- This piece turns with a robot's turret and meets a fixed block at either end of the swing.
- Datum: the turning axis, and the plane on which the block stands.
- Turret: a vertical slot 36.08 mm wide and 8 mm deep, open below. Its floor is 129 mm from the axis and it runs from 38 to 84 mm up, with M10 threads at 49 and 69.
- Block: 30 mm high, from 112.5 to 135.5 mm off the axis. The plate under it must be cleared by several millimetres.
- Load: 8 kN sideways from the drive's peak torque, 1,000 N m at 124 mm, without harm.
- In a full-speed crash, with 160 J in the arm alone, this piece may be spoilt, but not the turret. It must change quickly.
- Contact should be softened first; hollow polyurethane buffers of 14 × 12 mm, with a 7 mm bore, are in stock.
- 300 a year.

It has to be the weak link, so I make it from mild steel S235, which bends rather than breaks.

The shape is an L, milled from bar. A neck 16 thick and 36 wide sits in the slot with half its thickness, held by two M10 screws of class 12.9. The slot's walls take the side force. From 10 to 30 mm up, a foot reaches inward to 110 mm and covers the block's full width.

The blow lands about 20 mm up, 18 below the slot's mouth. There 8 kN gives 8,000 × 18 / (16 × 36² / 6) = 42 MPa in bending. The contact also lies 13 mm inside the neck's middle, which adds twist. I estimate that the neck bends from about 30 kN, while slot and screws bear 45; a crash test must confirm it. The inner corner has a 7.5 mm radius.

Each flank has a blind hole of 14, 9.5 deep, so a buffer stands 2.5 proud and metal lands before it is crushed.

The model, in build123d:

```python
"""J1 stop dog. z runs up the turning axis and y outward; the plane on which the block stands is at z = 360."""

import math
from collections import namedtuple
from functools import cache
from build123d import *

LEAD_IN = 0.6  # chamfer at the mouth of each seat
DRILL_POINT, JIG_DRILL_POINT = 140, 118
PITCH = {3: 0.5, 4: 0.7, 5: 0.8, 6: 1, 8: 1.25, 10: 1.5, 12: 1.75, 14: 2}
TAP_DRILL = {3: 2.5, 4: 3.3, 5: 4.2, 6: 5, 8: 6.8, 10: 8.5, 12: 10.2, 14: 12}
CLEAR = {3: 3.4, 4: 4.5, 5: 5.5, 6: 6.6, 8: 9, 10: 11, 12: 13.5, 14: 15.5}  # ISO 273, medium
BUFFER = {"J1": (14, 12), "J2": (8, 12), "J3": (8, 10), "Wrist": (14, 12)}  # diameter, length
BUFFER_PROUD = 2.5
LEFT = (0, 1, 0)
FRONT = (1, 0, 0)
REAR = (-1, 0, 0)
J1_STOP_Y = -124
PAD_Y = 137
DOG_W, DOG_T, DOG_Z, DOG_LEG, DOG_REACH, DOG_BOLT_Z = 36, 16, (370, 438), 20, 110, (409, 429)
DOG_Y = PAD_Y - 8


def facing(point, out):
    """A place whose z looks along out."""
    ahead = Vector(LEFT if abs(out[0]) > 0.95 else FRONT)
    return Location(Plane(point, ahead - Vector(out) * ahead.dot(Vector(out)), out))


def nearest(shapes, *points):
    return [shapes.sort_by_distance(p)[0] for p in points]


def half_section(*points):
    """(radius, z) corners of a round piece."""
    with BuildSketch(Plane.XZ) as section:
        Polygon(*points, align=None)
    return section.sketch


Holes = namedtuple("Holes", "kind d depth out at")


def drilled_depth(holes):
    return holes.depth + (3 * PITCH[holes.d] if holes.kind == "tap" else 1.5)


def cut(*groups):
    """Takes groups of holes out of the part that is being built."""
    for holes in groups:
        r, deep = holes.d / 2, -holes.depth
        wall = [(r, 0), (r, deep), (0, deep)]
        if holes.kind in ("tap", "ream"):
            core, floor = (TAP_DRILL[holes.d] if holes.kind == "tap" else holes.d - 0.2) / 2, -drilled_depth(holes)
            wall = [(r, 0), (r, deep), (core, deep), (core, floor), (0, floor - core / math.tan(math.radians(DRILL_POINT / 2)))]
        if holes.kind == "blind":
            wall[-1] = (0, deep - r / math.tan(math.radians(JIG_DRILL_POINT / 2)))
        above = LEAD_IN * (holes.kind == "plug")  # only for screw plugs in castings; this piece has none
        if holes.kind in ("seat", "ream", "plug"):
            wall = [(r + LEAD_IN + above, above), (r, -LEAD_IN), *wall[1:]]
        with BuildPart(mode=Mode.PRIVATE) as tool:
            revolve(half_section((0, above), *wall), Axis.Z)
        with Locations(*[facing(p, holes.out) for p in holes.at]):
            add(tool.part, mode=Mode.SUBTRACT)


def buffer_hole(axis, out, at):
    d, length = BUFFER[axis]
    return Holes("blind", d, length - BUFFER_PROUD, out, [at])


DOG_BOLTS = Holes("drill", CLEAR[10], DOG_T, LEFT, [(0, DOG_Y + DOG_T, z) for z in DOG_BOLT_Z])
DOG_BUFFERS = [buffer_hole("J1", out, (out[0] * DOG_W / 2, -J1_STOP_Y, DOG_Z[0] + DOG_LEG / 2)) for out in (FRONT, REAR)]


@cache
def make_j1_stop_dog():
    knee, back = (DOG_Y, DOG_Z[0] + DOG_LEG), DOG_Y + DOG_T
    with BuildPart() as dog:
        with BuildSketch(Plane.YZ) as outline:
            Polygon((DOG_REACH, DOG_Z[0]), (back, DOG_Z[0]), (back, DOG_Z[1]), (DOG_Y, DOG_Z[1]), knee, (DOG_REACH, knee[1]), align=None)
            fillet(nearest(outline.vertices(), knee, (back, DOG_Z[0])), 7.5)
        extrude(amount=DOG_W / 2, both=True)
        cut(DOG_BOLTS, *DOG_BUFFERS)
    return dog.part


result = make_j1_stop_dog()
```
